This is the front half of the cover round the base of a restaurant robot, and its bumper. Heights are from the floor; x runs back from the drive axle, y sideways from the middle.

- Meets the rear half at x = 0, where that is 418 mm wide at height 22, 426 at 28, 430 at 42 and 423 at 146, and a deck cover at height 146. No step may open at the seam. A tongue on each flank of the rear half, at height 100, and five ribs of the deck cover reach behind this half's edges.
- Fixing points, M4 threads from below: a plate's underside at height 25, at x -85, y ±175; a bridge's underside at height 66, at x -204, y ±20. In front of each point, from x -92 and x -211 on, the steel has a notch 20 mm wide, as room for a foot that thickens.
- Steel edge to take hard knocks: heights 66 to 70.8, an arc of radius 200 with its front at x -225.5 and its ends at y ±102.
- Clears 140 mm tyres whose outer faces lie at y ±196.
- A depth camera looks forward and up at 45 degrees through x -217, height 125; it needs an opening 80 mm wide and 13 high. A dark pane, 86 x 24 x 1 mm, is glued to the wall behind it and keeps water out.
- Stays within 240 mm of the axle's middle, and at least 15 mm off the floor.
- Chair legs, mop water; 4,000 a year.

The shell is visible, is knocked daily and has a camera housing grown into it, so I mould it in PC-ABS, with walls mostly 2.5 to 2.8 mm thick. The bumper's flanks grow to 4.8 mm, because the core has to draw out past the narrower seam; the first mouldings must be looked over for sink marks there. The mould opens forward.

The bumper swells to x -234 at height 65. Its inside comes within 1 mm of the steel edge, so a hard knock soon reaches steel. With a plain inside, the steel's upper corners, at x -197.5 and y ±102, would stand 0.4 mm deep in the wall. So a groove in the wall gives the steel at least 0.5 mm of room all along. It leaves 2.2 mm of wall at the edge's ends, and the core draws straight out of it. Above it a bump with a 45 degree upper face carries the camera's opening. Its front edges are rounded by 5 mm and it blends into the flank with 10 mm. The opening is cut along the mould's pull, so it needs no slide.

Four feet, 3 mm thick, lie against the undersides of plate and bridge. Their 6 mm holes run across the pull and are drilled afterwards; a shoulder screw in each keeps the squeeze off the plastic. At heights 50 and 130 a tongue on each flank reaches 7 mm behind the rear half and keeps this half from springing outward; the rear half's own tongues keep it from sinking inward.

The seam is level to 0.1 mm. Up to height 42 this half has the rear half's own widths: 209 mm from the middle at height 22, 213 at 28 and 215 at 42. Above that, plain flanks would stand proud of the rear half: by 2.8 mm at height 65, with 217 against 214.2 mm from the middle, and by 0.9 mm at 84, with 214.5 against 213.6. So they run out to its width in a slope, which at the bumper starts 17 mm before the seam and ends 5 mm before it, and leaves 2 mm of wall at the seam.

CAD program (CadQuery, mm):

```python
"""Front shell."""

import math
import cadquery as cq

WALL = 2.5
GAP = 0.5
FAR = 400  # beyond every cover
FOOT_T, FOOT_HOLE = 3, 6  # of a cover's foot; the shoulder of its screw takes the squeeze
TONGUE_T, TONGUE_DEPTH, TONGUE_REACH = 1.3, 6, 7  # a rib that reaches across a seam, behind the next cover
SHELL_TONGUES = (50, 130)
EYE_WINDOW = (80, 13)
SKIRT_Z, BASE_TOP = 22, 146
NOSE = [(22, -214, 209), (28, -222, 213), (42, -229.5, 215), (65, -234, 217), (84, -220, 214.5), (150, -205, 211.3)]  # up to height 42 as wide as the tail
TAIL = [(22, 213, 209), (28, 217, 213), (42, 219.5, 215), (146, 216, 211.5), (240, 209, 207)]
BUMP_TIP, BUMP_HALF, BUMP_R, BUMP_BLEND, BUMP_WINDOW_Z = (-230, 113), (52, 78), 5, 10, 125.5
FLOOR_Z = 25
CASTER_H = 66
FRONT_SCREWS = [(-85, 175, FLOOR_Z), (-204, 20, CASTER_H)]  # with the underside of the plate that each goes into
BRIDGE_NOSE, BRIDGE_NOSE_R, BRIDGE_HALF, BRIDGE_TOP = -225.5, 200, 102, 70.8  # the steel edge that takes hard knocks
EDGE_GAP = 0.5  # between that edge and the wall


def between(rows, z):
    """The row at height z, on straight lines between those of the table."""
    k = min(max(sum(r[0] <= z for r in rows) - 1, 0), len(rows) - 2)
    return [a + (b - a) * (z - rows[k][0]) / (rows[k + 1][0] - rows[k][0]) for a, b in zip(rows[k], rows[k + 1])]


def spread(first, last, count):
    return [first + (last - first) * k / count for k in range(count + 1)]


def unit_arch(past, count):
    """Evenly spaced points (across, up) on half a circle, whose legs run on past its foot."""
    points = []
    for s in spread(-past, math.pi + past, count):
        t = min(max(s, 0), math.pi)
        points.append((math.cos(t), math.sin(t) - abs(s - t)))
    return points


def ring(z, crown, half, inset=0.0, past=0.0, lean=0.02, count=20):
    """A closed level outline, set in by so much: an arch from its +y foot over the crown to its -y foot, and its chord."""
    crown, half = crown + inset, half - inset
    depth = abs(crown)
    points = [
        cq.Vector(crown * v, (half - lean * v * depth) * u, z)
        for u, v in unit_arch(past / math.hypot(depth, 2.5 * past), count)
    ]
    arch = cq.Edge.makeSpline(points, parameters=[float(k) for k in range(len(points))])
    return cq.Wire.assembleEdges([arch, cq.Edge.makeLine(points[-1], points[0])])


def slab(x=(-FAR, FAR), y=(-FAR, FAR), z=(-FAR, 4 * FAR)):
    return (
        cq.Workplane("XY")
        .box(x[1] - x[0], y[1] - y[0], z[1] - z[0], centered=False)
        .translate((x[0], y[0], z[0]))
    )


def pad(at, width, height, length, r=0.3, draft=0.55):
    """A rounded block from at towards the nose, which widens by its draft."""
    plane = cq.Plane(at, (0, 1, 0), (-1, 0, 0))
    sections = [
        cq.Workplane(plane)
        .workplane(offset=v)
        .rect(width - 2 * r, height - 2 * r)
        .offset2D(r + v * math.tan(math.radians(draft)))
        .val()
        for v in (0, length)
    ]
    return cq.Workplane(obj=cq.Solid.makeLoft(sections, True))


def tongues(z, body):
    """A rib on each flank of a cover, which reaches across the seam with a lead-in.
    body: what the cover fills, up to the middle of its wall."""
    y = between(TAIL, z)[2] - WALL  # the next cover's inner face at the seam
    blade = pad((TONGUE_REACH, y, z), 2 * TONGUE_DEPTH, TONGUE_T, 80)
    corners = [(0.2, 3), (0.45, -3), (1.8, -TONGUE_REACH), (2 * TONGUE_DEPTH, -TONGUE_REACH), (2 * TONGUE_DEPTH, 3)]
    tip = (
        cq.Workplane("XY", origin=(0, 0, z - 3))
        .polyline([(-v, y - u) for u, v in corners])
        .close()
        .extrude(6)
    )
    root = blade.intersect(slab(x=(-FAR, -GAP / 2))).intersect(body)
    return root.union(blade.intersect(tip)).mirror("XZ", union=True)


def shell_body(rows, inset=0.0, past=4.0):
    return cq.Workplane(obj=cq.Solid.makeLoft([ring(*r, inset=inset, past=past) for r in rows], True))


def camera_bump(inset=0.0):
    x, z = BUMP_TIP[0] + 1.25 * inset, BUMP_TIP[1] - 0.15 * inset
    near, far = BUMP_HALF[0] - inset, BUMP_HALF[1] - inset
    profile = (
        cq.Workplane("XZ")
        .polyline([(x, z), (x + 46, z + 46), (x + 46, z - 45), (x + 24, z - 45)])
        .close()
        .extrude(FAR, both=True)
    )
    plan = (
        cq.Workplane("XY", origin=(0, 0, 60))
        .polyline([(x - 1, -near), (x + 47, -far), (x + 47, far), (x - 1, near)])
        .close()
        .extrude(110)
    )
    return (
        profile.intersect(plan)
        .edges()
        .filter(lambda e: e.BoundingBox().xmin < x + 0.1)
        .fillet(BUMP_R - inset)
    )


def nose_body():
    """The bumper, and above it the flank into which the camera's bump blends."""
    flank, bump = shell_body([between(NOSE[-2:], z) for z in (62, 180)]), camera_bump()
    skins = [flank.shells().val(), bump.shells().val()]

    def on_both(edge):
        middle = cq.Vertex.makeVertex(*edge.positionAt(0.5).toTuple())
        return max(middle.distance(s) for s in skins) < 0.001

    upper = flank.union(bump).edges().filter(on_both).fillet(BUMP_BLEND)
    return shell_body([*NOSE[:-2], between(NOSE[-3:-1], 100)], past=5).union(upper)


def bumper_ends():
    """Bumper and flank run out in a slope before the seam, to the rear half's width, which falls by 3.5 from height 42 to 146."""
    outline = (
        cq.Workplane("XY", origin=(0, 0, 42))
        .polyline([(-26, 218.4), (-5, 215.1), (10, 215.1), (10, 240), (-26, 240)])
        .close()
        .val()
    )
    end = cq.Solid.extrudeLinear(cq.Face.makeFromWires(outline), cq.Vector(0, -3.5, 104))
    return cq.Workplane(obj=end).mirror("XZ", union=True)


def nose_room(lip=0.0):
    rows = [(z + dz, crown, min(half, 215)) for (z, crown, half), dz in zip(NOSE, (-2, 1, 0, -1, -1, 2))]
    bump = camera_bump(WALL - lip).intersect(slab(z=(NOSE[-2][0] - 1, FAR)))
    return shell_body(rows, WALL + 0.3 - lip, 6).union(bump)


def edge_room():
    """A groove inside the wall, for the steel edge."""
    disc = (
        cq.Workplane("XY", origin=(BRIDGE_NOSE + BRIDGE_NOSE_R, 0, CASTER_H))
        .circle(BRIDGE_NOSE_R + EDGE_GAP)
        .extrude(BRIDGE_TOP + EDGE_GAP - CASTER_H)
    )
    return disc.intersect(slab(y=(-BRIDGE_HALF - EDGE_GAP, BRIDGE_HALF + EDGE_GAP)))


def feet(x, y, z, body):
    """Two feet that reach in from a cover to their screws at x, and lie against a plate; z is their middle."""
    return pad((x + 7, y, z), 16, FOOT_T - 0.2, 90).intersect(body).mirror("XZ", union=True)


def front_shell_moulding():
    window = (
        cq.Workplane("XY")
        .box(25, *EYE_WINDOW)
        .edges("|X")
        .fillet(6)
        .translate((BUMP_TIP[0] + 12.5, 0, BUMP_WINDOW_Z))
    )
    shell = (
        nose_body()
        .intersect(slab(x=(-FAR, -GAP / 2), z=(0, BASE_TOP - GAP)))
        .cut(nose_room())
        .cut(edge_room())
        .cut(bumper_ends())
        .cut(window)
    )
    foot_body = shell_body([(SKIRT_Z - 2, *NOSE[0][1:]), *NOSE[1:]], 1)
    for x, y, z in FRONT_SCREWS:
        shell = shell.union(feet(x, y, z - FOOT_T / 2 - 0.02, foot_body))
    tongue_body = nose_room(1)
    for z in SHELL_TONGUES:
        shell = shell.union(tongues(z, tongue_body))
    return shell


result = front_shell_moulding()
for x, y, z in FRONT_SCREWS:
    holes = (
        cq.Workplane("XY", origin=(0, 0, z + 1))
        .pushPoints([(x, y), (x, -y)])
        .circle(FOOT_HOLE / 2)
        .extrude(-(FOOT_T + 2))
    )
    result = result.cut(holes)
```
